- Holds a micrometer head on the end face of a sliding carriage, so that its spindle can push on a fixed anvil inside.
- Datum: the spindle's axis and the carriage's end face.
- Micrometer stem: M9.5 × 0.5 thread, 9.5 mm long, with a clamp nut 2.5 mm thick. The carriage has a 10 mm recess, 3 mm deep, for its end.
- Carriage: two M3 threads, 12.5 mm to either side and 13 mm above the axis. Its end face reaches 17 mm above the axis.
- The carriage travels 2.5 mm inward, over the end of the fixed base. There, two rails begin 9 mm to either side, from 8.5 to 2.5 mm below the axis. A rib between them ends 7 mm below the axis.
- Load: 68 N along the axis, away from the carriage.
- The head reads to 0.01 mm; the mount's give should not show.
- 240 a year, for a laboratory.

The push acts 13 mm below the screws and tries to lever the bracket off, so stiffness counts more than strength. I take 5 mm stainless plate, cut by laser, then drilled and tapped in a jig. A flat part needs nothing more.

The outline is a T. The bar, 35 mm wide, takes the two screws. The nose that holds the micrometer is only 15 mm wide and ends 6.5 mm below the axis. At the inner end of travel it dips between the base's rails, 1.5 mm clear on each side and 0.5 mm above the rib. A plain rectangle would strike the rails.

Where nose meets bar, the stress is 68 × 8 × 6 / (15 × 5²) = 9 MPa. Even if it bends from the screws down, the nose gives only 68 × 13³ / (3 × 200,000 × 156) = 0.002 mm, a fifth of a division. Levering about the top edge of the carriage's face, the screws share 68 × 17 / 4 = 289 N, which is little for two M3. The plate gives the stem ten turns of thread and leaves 2 mm of it for the recess.

The model, in build123d:

```python
"""Micrometer bracket."""

from build123d import *

CLEAR = {2: 2.4, 2.5: 2.9, 3: 3.4, 4: 4.5, 6: 6.6}
STEM_D = 9.5
BRACKET_T, BRACKET_W, BRACKET_BAR, BRACKET_NOSE_R, BRACKET_SCREW = 5, 35, (8, 19), 6.5, (12.5, 13)
UPRIGHT = (Align.CENTER, Align.CENTER, Align.MIN)
SIDES = (-1, 1)


def within(frames, places):
    """Each of the places in each of the frames."""
    listed = lambda v: v if isinstance(v, list) else [v]
    return [frame * place for frame in listed(frames) for place in listed(places)]


def raised(places, height):
    return within(places, Pos(0, 0, height))


BRACKET_SCREWS = [Pos(side * BRACKET_SCREW[0], BRACKET_SCREW[1]) for side in SIDES]


def drill(places, d, depth):
    """Holes that run from each place against its z."""
    with Locations(*raised(places, -depth)):
        Cylinder(d / 2, depth, align=UPRIGHT, mode=Mode.SUBTRACT)


def bore(d, start, end):
    drill(Pos(0, 0, end), d, end - start)


def rounded(points, radii):
    """An outline with a radius at each corner."""
    with BuildSketch() as outline:
        Polygon(*points, align=None)
        for point, radius in zip(points, radii):
            if radius:
                fillet(outline.vertices().sort_by_distance(point)[0], radius)
    return outline.sketch


def mirrored(half):
    """A whole section from its half at positive u."""
    return half + [(-u, v) for u, v in half[::-1]]


low, high = BRACKET_BAR
with BuildPart() as bracket:
    extrude(rounded(mirrored([(BRACKET_NOSE_R + 1, -BRACKET_NOSE_R), (BRACKET_NOSE_R + 1, low), (BRACKET_W / 2, low), (BRACKET_W / 2, high)]),
                    [5, 2.5, 1.5, 3, 3, 1.5, 2.5, 5]), BRACKET_T)
    bore(STEM_D, 0, BRACKET_T)  # M9.5 x 0.5
    drill(raised(BRACKET_SCREWS, BRACKET_T), CLEAR[3], BRACKET_T)

result = bracket.part
```
